Needed: the left flank cover of a small robot's trunk, which also wraps round to the slanted belly. Datum: x from the trunk's middle, y back from the shoulder axis, z up from the trunk's underside, in mm.

- Two posts end at x = 48, at (y, z) = (18, 46) and (35, 46), for M2 screws.
- The belly piece has a flat face turned 18° from square across, coming forward toward the middle. Its holes for 2.2 tapping screws are at x = 34.4, y = -22.7, z = 7 and 58.
- A hip bearing's lobe passes out through the flank from y = -1 to 29, up to z = 6.
- A plastic dome over that lobe is screwed on from inside at (0, 11) and (28, 11), with 2.2 tapping screws.
- A snap-in plug for a 6.4 hole goes at (-13, 14).
- The shoulder sweeps a 28 radius round (0, 83) at x = 49, and 25.5 at most inside x = 46.5. The chest shell starts at z = 65.
- It takes knocks when the 3.2 kg robot falls. Ten a year.

Flank and belly facet meet at a constant angle, so one sheet with one bend covers both and needs no joint at the corner. I use 1 mm 5052 aluminium, laser-cut and folded with a 1 mm inner radius. Nothing is tapped in it, as 1 mm would hold only two and a half M2 threads; every screw passes through into a neighbour.

The flank's outer face lies at x = 49, on the posts. A notch 36 mm wide and 6.5 mm high clears the bearing's lobe. The sheet is 64 mm high, just under the chest shell, but the front of the flank dips to 52 mm beneath the shoulder, 31 mm from its axis. The facet runs 31 mm inward from the corner and keeps the full height, so both belly screws have metal round them. Holes for tapping screws are 2.5 mm, those for the posts 2.2 mm.

The snap-in plug's hole ends 1.3 mm from the bend, and if it were laser-cut to size, folding would pull it out of round; it needs about 3 mm. So the laser cuts it at 3 mm only, which leaves 3 mm to the bend, and it is drilled out to 6.4 mm after folding. The model below shows the finished hole, so the flat pattern for the laser must have it reduced to 3 mm.

CAD program (build123d, mm):

```python
"""Side panel. One sheet for the flank and the slanted front facet."""

import math
from build123d import *

X = Vector(1, 0, 0)
Z = Vector(0, 0, 1)
PANEL = 1.0
PLATE = 5.0
M2_CLEAR = 2.2
PRINT_CLEAR = 2.5
SPACER_H = 6.0
SPACER_SUNK = 1.0
HIP_Y = 14.0
FRAME_X = 43.0
PANEL_X, PANEL_H, PANEL_CORNER, PANEL_SLANT, PANEL_FACET = FRAME_X + SPACER_H - SPACER_SUNK + PANEL, 64.0, -19.0, 18.0, 31.0
PANEL_DIP = 52.0  # under the shoulder's swing
PANEL_AT, FACET_AT = [(18.0, 46.0), (35.0, 46.0)], [(15.0, 7.0), (15.0, 58.0)]
DOME_AT, BUTTON_AT, BUTTON_HOLE = [(HIP_Y - 14, 11.0), (HIP_Y + 14, 11.0)], (-13.0, 14.0), 6.4


def profile(plane, corners):
    """A face on the plane through corners (u, v) or (u, v, radius)."""
    points, ends = [Vector(*c[:2]) for c in corners], []
    for k, (corner, at) in enumerate(zip(corners, points)):
        back, on = (points[k - 1] - at).normalized(), (points[(k + 1) % len(points)] - at).normalized()
        radius, half = corner[2] if len(corner) > 2 else 0, math.acos(back.dot(on)) / 2
        reach = radius / math.tan(half)
        ends.append((at + back * reach, at + (back + on).normalized() * (radius / math.sin(half) - radius), at + on * reach))
    return closed(plane, ends)


def closed(plane, ends):
    """Joins arcs (start, middle, end) by straight lines."""
    edges = []
    for (start, middle, end), after in zip(ends, ends[1:] + ends[:1]):
        if (end - start).length > 1e-6:
            edges.append(Edge.make_three_point_arc(start, middle, end))
        if (after[0] - end).length > 1e-6:
            edges.append(Edge.make_line(end, after[0]))
    face = Face(Wire(edges))
    return (face if face.normal_at().Z > 0 else -face).moved(plane.location)


def bore(spots, outward, diameter, depth, sink=0):
    """Holes into the piece being built, from spots on a face that looks outward; sink is a 90 degree countersink's width."""
    with Locations(*[Plane(Vector(spot), z_dir=outward).location for spot in spots]):
        Cylinder(diameter / 2, depth, align=(Align.CENTER, Align.CENTER, Align.MAX), mode=Mode.SUBTRACT)
        if sink:
            Cone(diameter / 2, sink / 2, (sink - diameter) / 2, align=(Align.CENTER, Align.CENTER, Align.MAX), mode=Mode.SUBTRACT)


def on_x(x, spots):
    return [Vector(x, y, z) for y, z in spots]


FACET_WAY = Vector(-math.cos(math.radians(PANEL_SLANT)), -math.sin(math.radians(PANEL_SLANT)))
FACET_OUT = Z.cross(FACET_WAY)
FACET_SCREWS = [Vector(PANEL_X, PANEL_CORNER, z) + FACET_WAY * u for u, z in FACET_AT]
LOBE_ROOM = PLATE + PANEL + 0.5

corner = Vector(PANEL_X, PANEL_CORNER)
tip, inner = corner + FACET_WAY * PANEL_FACET, corner - (X + FACET_OUT) * (PANEL / (1 + X.dot(FACET_OUT)))
inner_tip = tip - FACET_OUT * PANEL
with BuildPart() as part:
    extrude(profile(Plane.XY, [(PANEL_X, 68), (PANEL_X - PANEL, 68), (inner.X, inner.Y, PANEL), (inner_tip.X, inner_tip.Y), (tip.X, tip.Y), (corner.X, corner.Y, 2 * PANEL)]), PANEL_H)
    facet = Plane(Vector(PANEL_X, PANEL_CORNER), FACET_WAY, -FACET_OUT)
    extrude(profile(Plane.YZ, [(-40, 0), (HIP_Y - 18, 0), (HIP_Y - 18, LOBE_ROOM, 1), (HIP_Y + 18, LOBE_ROOM, 1), (HIP_Y + 18, 0), (61, 0, 3), (67, PANEL_H, 3), (32, PANEL_H, 3), (20, PANEL_DIP, 3), (-40, PANEL_DIP)]), 60, mode=Mode.INTERSECT)
    extrude(profile(facet, [(3, PANEL_DIP - 1), (PANEL_FACET, PANEL_DIP - 1), (PANEL_FACET, PANEL_H), (3, PANEL_H, 1)]), PANEL, dir=-FACET_OUT)
    bore(on_x(PANEL_X, PANEL_AT), X, M2_CLEAR, PANEL)
    bore(on_x(PANEL_X, DOME_AT), X, PRINT_CLEAR, PANEL)
    bore(on_x(PANEL_X, [BUTTON_AT]), X, BUTTON_HOLE, PANEL)  # finished size: 3 mm in the flat pattern, drilled out after folding
    bore(FACET_SCREWS, FACET_OUT, PRINT_CLEAR, PANEL)

result = part.part
```
